A pool robot's floating cable has a swivel that lets out twist, and this cap closes it: it keeps the turning spindle in the housing, guides it and holds its seal. Measured from the housing's rim, outward positive, the housing, moulded in ASA, is 28 mm outside and 23 mm inside, with a 0.4 mm melting ridge on the rim for a permanent joint; the spindle is 17 mm in diameter where it passes out, and its 22.4 mm flange lies from −2.7 to −0.2 mm. The seal is an O-ring 17 × 2 mm round the spindle, just outside the flange; someone may haul the robot in with 180 N on the cable, in sun and chlorinated water, and 60,000 caps are needed a year.

The ridge on the rim is meant for ultrasonic welding, so the cap has to be a plastic that welds to the housing and stands the sun. I mould it in ASA.

A skirt about 2 mm thick reaches 8 mm down over the housing and centres the cap during the weld. The roof is 3 mm thick. In its underside a recess of 20.3 mm diameter and 2.7 mm depth takes the O-ring. Between recess and spindle the 2 mm cord has 1.65 mm, a squeeze of 17.5%, enough to seal slow turning without much drag. The recess is open toward the flange, so the core forms it without an undercut.

Outside the seal a neck guides the spindle over a further 7.3 mm, with 0.3 mm of play next to the seal, so a sideways pull does not open the seal.

The recess's edge is rounded by 0.4 mm, so under 180 N the flange bears on the ring between 21.1 and 22.4 mm, about 44 mm², at 4.1 MPa. The 80 mm weld seam carries 2.3 N per millimetre.

The model, in FreeCAD:

```python
"""Swivel cap. Z points outward, and the housing's rim is at z = SWIVEL_LENGTH."""

import math
import FreeCAD as App
import Part
from FreeCAD import Vector

PLAY = 0.3  # on the diameter of moulded running fits
SWIVEL_D = 28.0
SWIVEL_LENGTH = 112.0
SPINDLE_D = 17.0
SWIVEL_GROOVE = (20.3, 2.7)  # for an O-ring 17 x 2


def outline(corners):
    """A face in the XZ plane through corners (x, z) or (x, z, radius)."""
    points = [Vector(c[0], 0, c[1]) for c in corners]
    bends = []
    for k, point in enumerate(points):
        radius = corners[k][2] if len(corners[k]) > 2 else 0
        if not radius:
            bends.append((point,))
            continue
        back = (points[k - 1] - point).normalize()
        ahead = (points[(k + 1) % len(points)] - point).normalize()
        half = back.getAngle(ahead) / 2
        reach = radius / math.tan(half)
        middle = point + (back + ahead).normalize() * (radius / math.sin(half) - radius)
        bends.append((point + back * reach, middle, point + ahead * reach))
    edges = []
    for bend, after in zip(bends, bends[1:] + bends[:1]):
        if len(bend) == 3:
            edges.append(Part.Arc(*bend).toShape())
        edges.append(Part.LineSegment(bend[-1], after[0]).toShape())
    return Part.Face(Part.Wire(edges))


def turned(corners):
    """Revolves an outline (radius, height) about Z."""
    return outline(corners).revolve(Vector(0, 0, 0), Vector(0, 0, 1), 360)


r, bore, top = SWIVEL_D / 2, (SPINDLE_D + PLAY) / 2, SWIVEL_LENGTH
cap = turned([(r + 0.2, top - 8), (r + 2.2, top - 8), (r + 2, top + 3, 2), (bore + 3, top + 3), (bore + 2.8, top + 10, 1), (bore + 0.1, top + 10),
    (bore, top + SWIVEL_GROOVE[1]), (SWIVEL_GROOVE[0] / 2, top + SWIVEL_GROOVE[1]), (SWIVEL_GROOVE[0] / 2, top, 0.4), (r + 0.05, top)])

result = cap
Part.show(result)
```
